Dust from a robot vacuum travels up a duct inside its dock, and this is the left half of that duct; a right half joins it on the dock's middle plane. Take the centre of the lower mouth as datum. A rubber seal, 40 x 18 mm outside, is glued into that mouth, which faces forward. The upper end faces backward, 253.5 mm higher and 34 mm further back, and passes through a 44.3 x 22.3 mm window to a bag inlet of 40 x 18 mm, whose corners are rounded to 2 mm. Between the two, the duct must stay 2 to 28 mm behind the lower mouth. The inside is up to 26 kPa below the outside pressure, and hair must not catch. 100,000 a year.

A closed duct with a bend at each end can't be moulded in one piece, because no core would come out. Split along its middle plane, each half is an open trough from a simple two-plate mould. ABS welds well and is cheap.

The whole duct is 44 x 22 mm outside with 2 mm walls, so its bore is 40 x 18 mm, like the bag inlet. If the bore's corners were square, the inlet's rounded ones would leave a lip of about 0.7 mm facing the flow in each corner, and hair could catch there. So the two long inside corners of this trough are rounded to 2 mm. The right half's designer is asked for the same 2 mm; without it, the lip stays in that half's two corners. With all four rounded, the bore is 717 mm² before draft. The outer corners stay square to fill the window, and any sink mark on them is hidden in the dock. At the lower mouth the seal's end lies inside the bore; that step widens along the flow, so hair doesn't catch on it. This half is 22 mm deep. The outer corners of the bends are rounded to 14 and 18 mm to lead the dust round.

The broad walls span 40 mm. Even if their edges gave no restraint, 26 kPa would stress them to 0.75 × 0.026 × 40² / 2² = 8 MPa. The weld runs down their middle, so a tongue 1 mm wide and 1.5 mm high stands along each straight edge. It aligns the halves and gives the weld more area.

The model, in FreeCAD:

```python
"""Left half of the duct, or riser. The centre of the lower mouth is at (-76, 0, 38.5); x points backward and z up."""

import math
import FreeCAD as App
import Part
from FreeCAD import Vector

WALL = 2
DEEP_DRAFT = 0.6  # degrees, on tall walls
SIDES = (-1, 1)  # left, right
PORT_Z = 38.5
RECESS_X = -81.5
BAG_WALL = 3
BAG_FRONT_X = -45
INLET_Z = 292
RISER_W, RISER_T, RISER_X = 44, 22, -62
INLET_CORNER = 2  # radius of the bag inlet's corners, and of the bore's


def polygon(points, y):
    """A closed, right-angled outline in (x, z) at that y. A point's third number rounds that corner."""
    corners = [Vector(point[0], y, point[1]) for point in points]
    bends = []
    for i, corner in enumerate(corners):
        r = points[i][2] if len(points[i]) > 2 else 0
        back = (corners[i - 1] - corner).normalize()
        ahead = (corners[(i + 1) % len(corners)] - corner).normalize()
        middle = corner + (back + ahead) * (r * (1 - math.sqrt(0.5)))
        bends.append((r, corner + back * r, middle, corner + ahead * r))
    edges = []
    for i, (r, start, middle, end) in enumerate(bends):
        if r:
            edges.append(Part.Arc(start, middle, end).toShape())
        edges.append(Part.LineSegment(end, bends[(i + 1) % len(bends)][1]).toShape())
    return Part.Wire(edges)


def riser_path(by=0, y=0, inset=0):
    """The duct's outline from the lower mouth up to the bag inlet, widened by that much on each side and shortened by it at each end.
    The inset then moves every side inward."""
    h = RISER_T / 2 + by - inset
    start, end = RECESS_X + 5.5 + by + inset, BAG_FRONT_X + BAG_WALL + 0.3 - by - inset
    grow = by - inset
    return polygon([(start, PORT_Z - h), (RISER_X + h, PORT_Z - h, 14 + grow), (RISER_X + h, INLET_Z - h, 1 - grow), (end, INLET_Z - h), (end, INLET_Z + h),
                    (RISER_X - h, INLET_Z + h, 18 + grow), (RISER_X - h, PORT_Z + h, 0.5 - grow), (start, PORT_Z + h)], y)


def riser_prism(by, y):
    """The duct's outline extruded from the seam to y, narrowing by the draft."""
    inset = abs(y) * math.tan(math.radians(DEEP_DRAFT))
    return Part.makeLoft([riser_path(by), riser_path(by, y, inset)], True, True)


side = -1

floor = side * (RISER_W / 2 - WALL)
half = riser_prism(0, side * RISER_W / 2).cut(riser_prism(-WALL, floor))

# the trough's long inside corners, without the floor's edges at the two mouths, which come first and last along x
floor_edges = [e for e in half.Edges if abs(e.CenterOfMass.y - floor) < 0.01]
floor_edges.sort(key=lambda e: e.CenterOfMass.x)
half = half.makeFillet(INLET_CORNER, floor_edges[1:-1])

# tongues
seam = []
for s in SIDES:
    x0, x1 = sorted((RISER_X + s * (RISER_T / 2 - 1), RISER_X + s * (RISER_T / 2 - WALL)))
    seam.append(Part.makeBox(x1 - x0, 1.5, INLET_Z - 30 - 70, Vector(x0, 0, 70)))
half = half.multiFuse(seam).removeSplitter()

result = half
Part.show(result)
```
